- First gear of a servo, fixed on the motor's shaft at up to 8,200 rpm.
- Datum: the motor's front face.
- Shaft: 1.5 mm steel, knurled to 1.54 mm, ending at 3.7 mm. The motor's bearing boss ends at 1.5 mm.
- Meshes with a 30-tooth gear at 8.0 mm centres and a 32-tooth encoder gear at 8.4 mm. Both are module 0.4, 20°, with profiles shifted inward by a quarter of a module and teeth from 2.1 to 4.3 mm.
- The encoder's disc sweeps across the shaft's end, its underside at 4.3 mm.
- Torque: 5 mN m at work, 14 at stall.
- Greased, closed case.
- Three in each robot: 300,000 a year.

The centre distances leave room for ten teeth. So few would be weak at the root, so I shift the profile outward by a quarter of a module.

The pinion is 1.9 mm long, from 1.8 to 3.7 mm. It clears the bearing boss by 0.3 mm and the disc by 0.6 mm, which leaves room for the gates' stubs on the outer face. It ends flush with the shaft, so an anvil that stops on the shaft's end can press it home. The anvil needs a ring groove, 0.6 mm deep, over the stubs: a plain flat one would land on them and push the pinion too deep, toward the boss.

It meshes over 1.6 mm. At stall the tooth force is 14 / 2 = 7 N, and with a form factor of about 0.25 the root sees 44 MPa, close to the yield of moist nylon.

The 1.45 mm bore stretches by 3% on the shaft and 6% on the knurl. Plain nylon takes that without cracking, where a glass-filled grade might split. The wall from bore to tooth root is 0.9 mm.

CAD program (FreeCAD, mm):

```python
"""Motor pinion; the motor's front face is at z = 3.5. Pressed on by an anvil, grooved for the gates' stubs, which stops on the end of the shaft."""

import math
import FreeCAD as App
import Part
from FreeCAD import Vector

LEAD_IN = 0.35  # chamfer at the mouth of the bore
BACKLASH = 0.2  # of a pair, in modules
GEAR_PIN = 1.5
ADDENDUM = 0.85  # in modules
PINION = (0.4, 10, 0.25)
PINION_ENDS = 5.3, 7.2  # the stubs of its gates pass under the encoder's disc


def polar(r, degrees):
    return Vector(r * math.cos(math.radians(degrees)), r * math.sin(math.radians(degrees)), 0)


def bore(d, mouth, floor):
    """The room of a hole with a lead-in at its mouth."""
    r, lead = d / 2, math.copysign(LEAD_IN, floor - mouth)
    return turned([(0, mouth), (r + LEAD_IN, mouth), (r, mouth + lead), (r, floor), (0, floor)])


def turned(points):
    """A solid turned about z from (radius, z) points."""
    profile = Part.makePolygon([Vector(r, 0, z) for r, z in points + points[:1]])
    return Part.Face(profile).revolve(Vector(0, 0, 0), Vector(0, 0, 1), 360)


def gear_outline(module, teeth, shift=0.0, addendum=1.0):
    """Involute teeth of 20 degrees, one of them along x."""
    alpha, pitch_r = math.radians(20), module * teeth / 2
    base, tip, root = pitch_r * math.cos(alpha), pitch_r + module * (addendum + shift), pitch_r - module * (addendum + 0.25 - shift)
    involute = lambda a: math.tan(a) - a
    half = (math.pi / 2 + 2 * shift * math.tan(alpha) - BACKLASH / 2) / teeth + involute(alpha)
    width = lambda r: math.degrees(half - involute(math.acos(min(base / r, 1))))
    low = max(base, root)
    flank = (low, 0.55 * low + 0.45 * tip, tip)
    edges = []
    for k in range(teeth):
        at, step = 360 * k / teeth, 360 / teeth
        rise = [polar(r, at - width(r)) for r in flank]
        fall = [polar(r, at + width(r)) for r in reversed(flank)]
        if root < base:
            edges.append(Part.makeLine(polar(root, at - width(low)), rise[0]))
        edges.append(Part.Arc(*rise).toShape())
        edges.append(Part.makeLine(rise[-1], fall[0]))
        edges.append(Part.Arc(*fall).toShape())
        if root < base:
            edges.append(Part.makeLine(fall[-1], polar(root, at + width(low))))
        edges.append(Part.makeLine(polar(root, at + width(low)), polar(root, at + step - width(low))))
    return Part.Face(Part.Wire(edges))


def teeth(kind, z0, z1):
    return gear_outline(*kind, ADDENDUM).translated(Vector(0, 0, z0)).extrude(Vector(0, 0, z1 - z0))


result = teeth(PINION, *PINION_ENDS).cut(bore(GEAR_PIN - 0.05, *PINION_ENDS))
Part.show(result)
```
